Please design the large gear of a pipette's piston drive. It sits on the lead screw and also carries the encoder disc at the right height.

Measure upwards from the top of the screw's bearing, whose inner ring is 5.2 mm across and turns with the gear. The screw is 3 mm across with a flat 1 mm from its axis. The disc's underside must be at 7.5 mm.

The brass pinion has 11 teeth, module 0.3, 20°, profile shift +0.35. It runs at 9.6 mm centres and spans heights 1.5 to 4.9 mm.

Around it: the bearing's housing rises to 1.2 mm, with a hole 8.6 mm across. The disc's sensor reaches in to 4.2 mm from the axis, from height 4.9 mm up. The circuit board stands 8.4 mm from the axis.

The gear passes 14 N mm when a tip is removed, and a spring squeezes it lengthwise with up to 13 N. It runs indoors, unsterilised. 10,000 a year.

The centre distance sets the tooth count: 2 x 9.6 / 0.3 = 64 teeth in all, less 11, leaves 53. A profile shift of -0.35 balances the pinion's and keeps those centres. The gear is then 16.3 mm over its teeth and passes the board by about 0.25 mm.

It is moulded in acetal, which runs smoothly on brass. The teeth are thinned by 0.06 mm for backlash. The tooth force is 14 / 7.95 = 1.8 N. The negative shift and the thinning leave each tooth 0.54 mm thick at its root, which lowers its form factor to about 0.25; over a 2.5 mm face this gives 1.8 / (2.5 x 0.3 x 0.25) = 9.6 MPa, still well within what acetal teeth bear.

The teeth lie at heights 1.7 to 4.2 mm. That is 0.5 mm above the housing, 0.7 mm below the sensor and wholly within the pinion's width.

A slim hub, 7.5 mm long, does the rest. Its foot is 5 mm across, so it stands only on the bearing's inner ring. Its upper part lifts the disc and passes clear of the sensor. A flat in the 3.04 mm bore passes the torque.

The model, in build123d:

```python
"""Gear."""

from math import acos, cos, pi, radians, sin, tan
from build123d import *

SIDES = (-1, 1)
JOURNAL_D = 3
FLAT = 1
MODULE = 0.3
GEAR_TEETH = 53
SHIFT = 0.35
GEAR_BACKLASH = 0.06
GEAR_L = 7.5
GEAR_W = 2.5


def level(z):
    return Plane.XY.offset(z)


def revolved(*profile, mode=Mode.ADD):
    """Turns the profile of (radius, z) about z."""
    with BuildSketch(Plane.XZ) as section:
        Polygon(*profile, align=None)
    return revolve(section.sketch, Axis.Z, mode=mode)


def teeth(count, shift, backlash):
    """Outline of an involute spur gear of 20 degrees, with a tooth on x."""
    pitch, angle = MODULE * count / 2, radians(20)
    base, tip, root = pitch * cos(angle), pitch + MODULE * (1 + shift), pitch - MODULE * (1.25 - shift)
    involute = lambda a: tan(a) - a
    half = lambda r: (pi / 2 + 2 * shift * tan(angle) - backlash / MODULE) / count + involute(angle) - involute(acos(min(base / r, 1)))
    at = lambda r, k, s: (r * cos(2 * pi * k / count + s * half(r)), r * sin(2 * pi * k / count + s * half(r)))
    radii = [root, (root + tip) / 2, tip]
    with BuildSketch() as outline:
        with BuildLine():
            for k in range(count):
                for s in SIDES:
                    ThreePointArc(*[at(r, k, s) for r in radii])
                Line(at(tip, k, -1), at(tip, k, 1))
                Line(at(root, k, 1), at(root, k + 1, -1))
        make_face()
    return outline.sketch


def flatted_hole(length):
    with BuildSketch() as hole:
        Circle(JOURNAL_D / 2 + 0.02)
        with Locations((FLAT + 1.02, 0)):
            Rectangle(2, 4, mode=Mode.SUBTRACT)
    extrude(hole.sketch, length, mode=Mode.SUBTRACT)


with BuildPart() as gear:
    with BuildSketch(level(1.7)):
        add(teeth(GEAR_TEETH, -SHIFT, GEAR_BACKLASH), rotation=90)
    extrude(amount=GEAR_W)
    revolved((0, 0), (2.5, 0), (2.7, 1.7), (2.7, 1.7 + GEAR_W), (2.6, GEAR_L), (0, GEAR_L))
    flatted_hole(GEAR_L)

result = gear.part
```
